We need a hinge knuckle for the cargo doors of a hotel robot, two on each of two doors, 12,000 a year. Origin on the hinge axis, with the door shut and running toward −x; y points into the robot, and z 0 is the face of the lower bush.

The pin is 8 mm with a flat 3 mm from its axis, facing 108° from +x. It must turn with the door, yet slide out when the door is taken off. The door's inner panel lies at y −2, ends 11 mm short of the axis, at x −11, and takes 4.2 mm screws at x −22, −46 and −70, all at z 27.

The door opens 100°, anticlockwise from above. There the lower knuckle must stop it against a fixed steel screw head, 10 mm across, centred at (−23.4, 12.6) and reaching up to z 5. A guest may then push with 100 N at the door's edge, 308 mm from the axis.

The push and the stop's force are both level, so a constant section can carry them: a 16 mm barrel, a leaf along the door and a lug for the stop. I extrude that section in 6061-T6 and saw it to 54 mm.

The push gives 31 N m, and all of it passes through the leaf. At its first screw hole 49.4 mm of height is left, so a 6 mm leaf has 28,650 / 296 = 97 MPa, well below yield. The lug is 8 mm thick and 28 mm long. It meets the stop about 25 mm out, where it presses with some 1,230 N.

The bore is broached to a D with 0.06 mm of play, so the flat drives the door and the pin still slides. An M3 set screw on the flat holds it in place. Anodising finishes the piece.

The model, in FreeCAD:

```python
"""Knuckle."""

import math
import FreeCAD as App
import Part
from FreeCAD import Vector

CLEAR = {2: 2.4, 3: 3.4, 3.5: 4, 4: 4.5, 4.2: 4.6, 5: 5.5, 6: 6.6, 8: 9}
PANEL_Y = -164
HINGE = (142, -162)
KNUCKLE_H = 54
KNUCKLE_R = 8
KNUCKLE_T = 6
KNUCKLE_SCREW_XS = (72, 96, 120)
KNUCKLE_SCREW_Z = KNUCKLE_H / 2
LUG_L = 28
LUG_T = 8
LUG_TURN = 32
TRAIN_TURN = 108
D_PLAY = 0.06
PIN_D = 8
PIN_FLAT = 3


def polar(radius, degrees, centre=(0, 0)):
    return centre[0] + radius * math.cos(math.radians(degrees)), centre[1] + radius * math.sin(math.radians(degrees))


def rod(at, way, d, length):
    """A cylinder from a point along a direction."""
    return Part.makeCylinder(d / 2, length, Vector(*at), Vector(*way))


def arc(start, end, centre):
    """The shorter arc between two points around a centre."""
    middle = (start - centre) + (end - centre)
    middle.normalize()
    return Part.Arc(start, centre + middle * (start - centre).Length, end).toShape()


def outline(start, steps):
    """A face from a start through (point, arc centre), with None as the centre for a straight side."""
    edges = []
    for end, centre in steps:
        edges.append(arc(start, end, centre) if centre is not None else Part.LineSegment(start, end).toShape())
        start = end
    return Part.Face(Part.Wire(edges))


def d_face(d, flat, play):
    """The section of a shaft with its flat on +x."""
    r = (d + play) / 2
    x = flat + play / 2
    y = math.sqrt(r**2 - x**2)
    return Part.Face(Part.Wire([
        Part.Arc(Vector(x, y, 0), Vector(-r, 0, 0), Vector(x, -y, 0)).toShape(),
        Part.LineSegment(Vector(x, -y, 0), Vector(x, y, 0)).toShape(),
    ]))


def knuckle_face():
    y0 = PANEL_Y - HINGE[1]
    y1 = y0 + KNUCKLE_T
    x0 = KNUCKLE_SCREW_XS[0] - HINGE[0] - 6
    corner = 1
    blend = 2
    turn = App.Rotation(Vector(0, 0, 1), LUG_TURN)

    def lug(x, y):
        return turn.multVec(Vector(x, y, 0))

    def blend_x(y):
        return math.sqrt((KNUCKLE_R + blend)**2 - y**2)

    # centres of the blends between the barrel and its lug and leaf
    t = LUG_T / 2
    lug_x = blend_x(t + blend)
    lug_low = lug(lug_x, -t - blend)
    lug_high = lug(lug_x, t + blend)
    leaf_high = Vector(-blend_x(y1 + blend), y1 + blend, 0)
    leaf_low = Vector(-blend_x(y0 - blend), y0 - blend, 0)
    on_barrel = KNUCKLE_R / (KNUCKLE_R + blend)
    start = lug_low * on_barrel

    return outline(start, [
        (lug(lug_x, -t), lug_low),
        (lug(LUG_L - corner, -t), None),
        (lug(LUG_L, -t + corner), lug(LUG_L - corner, -t + corner)),
        (lug(LUG_L, t - corner), None),
        (lug(LUG_L - corner, t), lug(LUG_L - corner, t - corner)),
        (lug(lug_x, t), None),
        (lug_high * on_barrel, lug_high),
        (leaf_high * on_barrel, Vector(0, 0, 0)),
        (Vector(leaf_high.x, y1, 0), leaf_high),
        (Vector(x0 + corner, y1, 0), None),
        (Vector(x0, y1 - corner, 0), Vector(x0 + corner, y1 - corner, 0)),
        (Vector(x0, y0 + corner, 0), None),
        (Vector(x0 + corner, y0, 0), Vector(x0 + corner, y0 + corner, 0)),
        (Vector(leaf_low.x, y0, 0), None),
        (leaf_low * on_barrel, leaf_low),
        (start, Vector(0, 0, 0)),
    ])


knuckle = knuckle_face().extrude(Vector(0, 0, KNUCKLE_H))
bore = d_face(PIN_D, PIN_FLAT, D_PLAY).extrude(Vector(0, 0, KNUCKLE_H))
bore.rotate(Vector(0, 0, 0), Vector(0, 0, 1), TRAIN_TURN)
knuckle = knuckle.cut(bore)
for x in KNUCKLE_SCREW_XS:
    knuckle = knuckle.cut(rod((x - HINGE[0], -5, KNUCKLE_SCREW_Z), (0, 1, 0), CLEAR[4.2], 10))
knuckle = knuckle.cut(rod((0, 0, KNUCKLE_SCREW_Z), (*polar(1, TRAIN_TURN), 0), 3, KNUCKLE_R))  # M3 set screw on the pin's flat

result = knuckle
Part.show(result)
```
